- Job: carries two wheels of a trolley that runs along a fixed guide and bears a winch with its load.
- Datum: the middle of the axle's length.
- Bearings: one 6202 each side, 15 mm bore and 11 mm wide, with its inboard face at 25.5 mm.
- Outboard of each bearing is a loose sleeve, 15.2 mm bore, 20 mm outside and 13.5 mm long.
- Then comes a 6 mm cheek plate with a reamed 15 mm hole and its inner face at 50 mm. Both cheeks must be drawn tight against this stack from outside.
- Load: up to 2,000 N upward at one wheel, centred at 31 mm, with little or none at the other; the cheeks hold it down.
- A toothed rack passes 17 mm below the axis, between the wheels.
- Outdoor, dusty work. 20 a year.

The stack needs two firm shoulders exactly 51 mm apart, so the axle is turned from C45 bright bar with a 20 mm middle and 15 mm ends. That middle clears the rack by 7 mm.

Each bearing seat is 15.01 mm for a light press over 12 mm. Beyond it the diameter drops to 14.94 mm, so that ring, sleeve and cheek slide on.

The ends stop at 55 mm, 1 mm inside the cheek's outer face. A washer therefore pulls on the cheek and not on the axle. Each end is tapped M8, 22 mm deep, for the bolt that clamps the stack.

With one wheel loaded, the nearer cheek takes 2,000 × 84/106 = 1,585 N. Its lever is 53 − 31 = 22 mm, which makes 35 N m. On the 15 mm section that is 105 MPa, low for C45. Zinc plating keeps off rust.

The part in build123d (millimetres):

```python
"""Trolley axle."""

from functools import cache
from build123d import *

PRESS = 0.02
AXLE_D = 15
AXLE_COLLAR = 20
AXLE_SHOULDER = 25.5
AXLE_HALF = 55
LOW = (Align.CENTER, Align.CENTER, Align.MIN)


def rounded(corners):
    with BuildSketch() as shape:
        Polygon(*[c[:2] for c in corners], align=None)
        for corner in corners:
            if len(corner) > 2:
                fillet(shape.vertices().sort_by_distance(corner[:2])[0], corner[2])
    return shape.sketch


def turned(*profile):
    """Revolves (diameter, z) corners about z in the open part."""
    revolve(Plane.XZ * rounded([(c[0] / 2, *c[1:]) for c in profile]), Axis.Z)


def aimed(at, way):
    return Location(Plane(origin=at, z_dir=way))


def bore(at, way, d, depth, point=False):
    """A hole in the open part, from a point along a direction; a blind one may end in the drill's point."""
    with Locations(aimed(at, way)):
        Cylinder(d / 2, depth, align=LOW, mode=Mode.SUBTRACT)
    if point:
        core = d * 0.82
        with Locations(aimed(Vector(at) + Vector(way) * depth, way)):
            Cone(core / 2, 0, core * 0.3, align=LOW, mode=Mode.SUBTRACT)


END_TAP = 22
AXLE_HALF_PROFILE = [(AXLE_COLLAR, AXLE_SHOULDER), (AXLE_D + PRESS / 2, AXLE_SHOULDER), (AXLE_D + PRESS / 2, AXLE_SHOULDER + 12), (AXLE_D - 0.06, AXLE_SHOULDER + 13),
    (AXLE_D - 0.06, AXLE_HALF - 0.5), (AXLE_D - 1.06, AXLE_HALF), (0, AXLE_HALF)]


def both_ends(half):
    return [*half, *[(d, -z) for d, z in reversed(half)]]


def two_ended(half):
    """A pin whose two ends are alike, each tapped M8."""
    with BuildPart() as pin:
        turned(*both_ends(half))
        for s in (-1, 1):
            bore((0, 0, s * half[-1][1]), (0, 0, -s), 8, END_TAP, point=True)
    return pin.part


@cache
def make_trolley_axle():
    return two_ended(AXLE_HALF_PROFILE)


result = make_trolley_axle()
```
